Five chips on a computer card give off 8.8 W together and must stay below 100 °C in 45 °C air. Design the sink that covers them and surrounds a small frameless fan. In mm from the centre of its underside:

- Room: x -37 to 35, y ±27, height 12.3.
- Chips: 21 square at (20.9, -1.2); 10 square at (-22.4, -12.8), (-22.4, 9.4), (-1.9, -5.9) and (-1.9, 16.3). Soft pads lie between them and the sink.
- Push pins: 2.9 in diameter at (±21, ±21), heads 5.6. A 4.6 spring round each presses the sink down with 9 N.
- Fan: on the centre, impeller 36.6 in diameter, drawing air from above. Its base reaches 18.5 out and stands on the sink, held by three M1.6 screws at radius 16, at 45°, 180° and 315°, which enter 1.8 deep.

The sink may weigh 35 g. Yearly number: 20,000.

With 35 g allowed, copper is out: this shape has about 9.7 cm³, which is 87 g in copper and 26 g in aluminium. I choose 6063-T6, because it extrudes into thin fins and conducts well.

The section is a 2 mm base with 13 fins, 8.3 mm high, tapering from 1.1 to 0.9 mm at 2.83 mm pitch. The fins stop 7.5 mm short of each long edge, so the pins and springs stand on bare base.

A 39 mm pocket is milled down to the base and leaves the impeller 1.2 mm all round. It is wider than the row of fins, so it also opens about 17 mm of each long side. Beyond that, whole fins would let air out only at the two ends, so eleven cross cuts, 2 mm wide at 6 mm pitch, open the rest of the sides too. The pocket and holes are machined while the fins are still whole and stiff.

The 2 mm base gives the fan's screws 1.8 mm of thread and keeps their ends off the pads' side. Tumbling removes burrs, and a clear anodised coat finishes it. Chip temperature has to be tested with the fan running.

The part in CadQuery (millimetres):

```python
"""Heat sink."""

from math import cos, radians, sin
import cadquery as cq

SINK_L = 69.5
SINK_W = 50
BASE_T = 2
FIN_H = 8.3
FINS, FIN_PITCH = 13, 2.83
FIN_TIP, FIN_ROOT = 0.9, 1.1
CUTS, CUT_PITCH, CUT_W, POCKET_D = 11, 6, 2, 39
PIN_PITCH = 42
PIN_HOLE = 3.1
ARM_ANGLES = (45, 180, 315)
FAN_SCREW_R = 16
PINS_AT = [(i * PIN_PITCH / 2, j * PIN_PITCH / 2) for i in (-1, 1) for j in (-1, 1)]
FAN_SCREWS_AT = [(FAN_SCREW_R * cos(radians(a)), FAN_SCREW_R * sin(radians(a))) for a in ARM_ANGLES]


def sink_section():
    points = [(SINK_W / 2, BASE_T), (SINK_W / 2, 0), (-SINK_W / 2, 0), (-SINK_W / 2, BASE_T)]
    for i in range(FINS):
        y = (i - (FINS - 1) / 2) * FIN_PITCH
        points += [
            (y - FIN_ROOT / 2, BASE_T),
            (y - FIN_TIP / 2, BASE_T + FIN_H),
            (y + FIN_TIP / 2, BASE_T + FIN_H),
            (y + FIN_ROOT / 2, BASE_T),
        ]
    return cq.Workplane("YZ").polyline(points).close()


sink = sink_section().extrude(SINK_L / 2, both=True)

fin_plane = cq.Workplane("XY", origin=(0, 0, BASE_T))
cross_cuts = fin_plane.rarray(CUT_PITCH, 1, CUTS, 1).rect(CUT_W, SINK_W).extrude(FIN_H)
pocket = fin_plane.circle(POCKET_D / 2).extrude(FIN_H)
sink = sink.cut(cross_cuts).cut(pocket)

pin_holes = cq.Workplane("XY").pushPoints(PINS_AT).circle(PIN_HOLE / 2).extrude(BASE_T)
screw_holes = cq.Workplane("XY").pushPoints(FAN_SCREWS_AT).circle(1.6 / 2).extrude(BASE_T)
sink = sink.cut(pin_holes).cut(screw_holes)

result = sink
```
